Needed: 300 a year of the plate that carries the steering pivot at the front of a three-point-steered cart. Taking the pivot axis as datum, the chassis bulkhead's face is 171 mm behind, and two 40 mm gussets stand on the plate 90 mm to each side. A bearing housing bolts on top with four M8 screws on a 48 mm radius; its lower bearing, 62 mm across, rests directly on the plate, and a 38 mm shaft passes below. Two 20 mm stop posts are held 113 mm behind and 140 mm right, and 75 mm ahead and 7 mm left. An M12×1 sensor sits 29 mm behind and 137 mm right. The wheels push up with 940 N, and the right post takes up to 4 kN sideways. The cart is light at the front, so at least 12 kg is wanted here.

Strength alone would allow a thin plate: 940 N at 171 mm bends a 350 mm wide, 25 mm thick root to under 5 N/mm². The wanted weight decides. At 25 mm S235 the plate weighs about 15 kg, as far forward as it can sit, and it gives the stop posts deep seats. It is cut flat by laser or plasma and welded to the bulkhead. The program draws the four M8 holes and the M12×1 hole at full thread size, 8 and 12 mm; they are left out of the cutting, drilled 6.8 and 11 mm and tapped.

The outline tapers from 350 mm at the bulkhead to 280 mm at the front, which still leaves 17 mm of metal outside the right post and 13 mm outside the sensor. It ends 94 mm ahead of the pivot, 9 mm past the left post's hole, with 60 mm corner radii. The central hole is 56 mm, so a 3 mm ledge supports the bearing's outer ring all round while the shaft runs clear.

CAD program (CadQuery, mm):

```python
"""Nose plate, with its underside at z = 0. The cart drives toward -x and its right is +y; the pivot axis is at x = -620, y = 0."""

import math
import cadquery as cq

NOSE_T = 25
BULKHEAD_X = -449
SHOULDER_Y = 175
KINGPIN_X = -620
STEER_RIGHT = 45
STEER_LEFT = 40
KINGPIN_BOLT_R = 48
BUFFER_D = 28
BUFFER_POST_D = 20
BUFFER_R = 75
STEER_BUFFER_D = 60
STEER_BUFFER_R = 180
CORNER_SENSOR_R, CORNER_SENSOR_STEER = 140, 36  # the sensor's radius from the pivot, and the steering angle to the right, in degrees, at which an arm on the steering passes under it
ARM_ANGLE = 66
ARM_W = 50
SENSOR_D = 12


def polar(r, angle, about=(0, 0)):
    return about[0] + r * math.cos(math.radians(angle)), about[1] + r * math.sin(math.radians(angle))


def ring(r, count, start=0, about=(0, 0)):
    return [polar(r, start + 360 * k / count, about) for k in range(count)]


RIGHT_STOP_TURN, LEFT_STOP_TURN = (math.degrees(math.asin((ARM_W + d) / 2 / r)) for d, r in ((STEER_BUFFER_D, STEER_BUFFER_R), (BUFFER_D, BUFFER_R)))
RIGHT_STOP_AT = polar(STEER_BUFFER_R, 180 - ARM_ANGLE - STEER_RIGHT - RIGHT_STOP_TURN, (KINGPIN_X, 0))
LEFT_STOP_AT = polar(BUFFER_R, 180 - ARM_ANGLE + STEER_LEFT + LEFT_STOP_TURN, (KINGPIN_X, 0))
KINGPIN_BOLTS = ring(KINGPIN_BOLT_R, 4, 0, (KINGPIN_X, 0))
CORNER_SENSOR_AT = polar(CORNER_SENSOR_R, 180 - ARM_ANGLE - CORNER_SENSOR_STEER, (KINGPIN_X, 0))

nose = (
    cq.Workplane("XY")
    .polyline([
        (BULKHEAD_X, SHOULDER_Y),
        (KINGPIN_X - 94, 140),
        (KINGPIN_X - 94, -140),
        (BULKHEAD_X, -SHOULDER_Y),
    ])
    .close()
    .extrude(NOSE_T)
    .edges("|Z").edges("<X").fillet(60)
)

result = (
    nose.faces(">Z").workplane(origin=(0, 0, NOSE_T))
    .pushPoints([(KINGPIN_X, 0)]).hole(56)
    .pushPoints(KINGPIN_BOLTS).hole(8)
    .pushPoints([RIGHT_STOP_AT, LEFT_STOP_AT]).hole(BUFFER_POST_D)
    .pushPoints([CORNER_SENSOR_AT]).hole(SENSOR_D)
)
```
